Inside a robot arm, two cable bundles must each be gripped just ahead of a length that twists, so that no movement reaches their plugs; 400 holders a year are needed, all alike. Each stands on a flat face with two M5 threads 12 mm apart and carries a rubber-lined P-clip, 15 mm wide, whose M5 hole lies 20 mm off that face, midway between the threads, with the clip's flat back square to the face. The larger bundle's clip has its back 11 mm beside the line of the threads and reaches over them; the smaller one's has its back 16 mm beside that line and faces away from them. The larger bundle runs 52 mm off the face and may pull sideways with 50 N, in a dry, closed housing.

The clip's back is square to the mounting face, so the part is an L, and rolled steel angle already has that shape. I saw 24 mm lengths from 30 × 30 × 5 mm S235 angle; nothing needs bending or welding.

One leg has two 5.5 mm holes, 16 mm from the heel. That puts them 11 mm from the other leg's inner face, where the larger clip lies, and 16 mm from its outer face, where the smaller one lies, and leaves room for the screw heads. The standing leg has one M5 thread right through its 5 mm wall, 20 mm from the mounting face, so the clip needs no nut that a fitter would have to hold inside the housing.

The 50 N act 47 mm above the foot's upper face and make 2.4 N m in the corner. On a 24 × 5 mm section (100 mm³) that is 24 MPa, little for this steel. Pieces are tumbled, because cables lie close by, and zinc-plated.

The model, in CadQuery:

```python
"""Harness bracket. The mounting face is y = 0 and the standing leg rises along y; z runs along the angle, from the middle of its length."""

import cadquery as cq

CLEAR = {3: 3.4, 4: 4.5, 5: 5.5, 6: 6.6, 8: 9, 10: 11, 12: 13.5}

CENTRE = [(0, 0)]
ROOM_TOP = 128
CLIP_TAIL = 32
CLIP_AT = (-75, 35, 76)
BRACKET = (30, 5, 24)  # steel angle: legs, wall, length
BRACKET_BOLTS = [(16, -6), (16, 6)]

leg, wall, length = BRACKET
bracket = (
    cq.Workplane("XY")
    .polyline([(0, 0), (leg, 0), (leg, wall), (wall, wall), (wall, leg), (0, leg)])
    .close()
    .extrude(length / 2, both=True)
)

# deck: clearance holes for M5
bracket = (
    bracket.copyWorkplane(cq.Workplane("XZ"))
    .pushPoints(BRACKET_BOLTS)
    .hole(CLEAR[5])
)

# clip: M5 thread through the standing leg, at its full diameter
bracket = (
    bracket.copyWorkplane(cq.Workplane("YZ", origin=(wall, ROOM_TOP - CLIP_AT[2] - CLIP_TAIL, 0)))
    .pushPoints(CENTRE)
    .hole(5)
)

result = bracket
```
